A site robot stands on four levelling jacks while its arms work, and each jack needs a foot that rests on the concrete slab. The jack's rod is 28 mm in diameter, ends 22 mm above the foot's underside and has an M10 thread 22 mm deep in its end. The jack pushes with up to 6 kN, and the slab may be uneven enough to put all of that on one edge. Nothing may stand below the foot's underside. It sits in rain and grit, and 120 are needed a year.

All the features lie round one axis, so the foot is turned from C45 bar in two chuckings and zinc plated.

A base of 100 mm diameter spreads 6 kN over about 7,300 mm², or 0.8 MPa, which concrete bears easily. It is 8 mm thick at the rim and rises in a cone toward the neck, where bending is greatest.

The rod drops 8 mm into a 28.2 mm socket and bears on a 10 mm web, so the push goes through solid steel. An M10 x 30 screw comes from below through that web and enters the rod by 20 mm. Its head lies in an 18 mm counterbore, 12 mm deep, and stays 2 mm clear of the ground.

The foot is rigid. With the load on its edge the screw resists 6 kN x 36 mm / 14 mm = 15 kN, which an M10 of class 8.8 can take. A swivel would spare it that, but adds a joint to fill with grit.

The part in FreeCAD (millimetres):

```python
"""Jack foot."""

import math
import FreeCAD as App
import Part
from FreeCAD import Vector

LEAD = 0.5  # lead-in chamfer of bores and spigots
JACK_ROD = 14
JACK_FOOT = (50, 30)


def broken(points):
    """A turned profile (r, z); a third number chamfers that corner."""
    out = []
    for k, p in enumerate(points):
        if len(p) == 2:
            out.append(p)
            continue
        for q in (points[k - 1], points[(k + 1) % len(points)]):
            f = p[2] / math.dist(p[:2], q[:2])
            out.append((p[0] + (q[0] - p[0]) * f, p[1] + (q[1] - p[1]) * f))
    return out


def half_section(points):
    corners = [Vector(r, 0, z) for r, z in broken(points)]
    return Part.Face(Part.makePolygon(corners + corners[:1]))


def turned(profile):
    """A profile revolved about z."""
    return half_section(profile).revolve(Vector(0, 0, 0), Vector(0, 0, 1), 360)


def jack_foot_profile():
    radius, high = JACK_FOOT
    return [(9, 0, LEAD), (radius, 0, 1), (radius, 8), (24, high - 8), (22, high), (JACK_ROD + 0.1, high, LEAD), (JACK_ROD + 0.1, high - 8), (5.5, high - 8), (5.5, 12), (9, 12)]


def make_jack_foot():
    return turned(jack_foot_profile())


result = make_jack_foot()
Part.show(result)
```
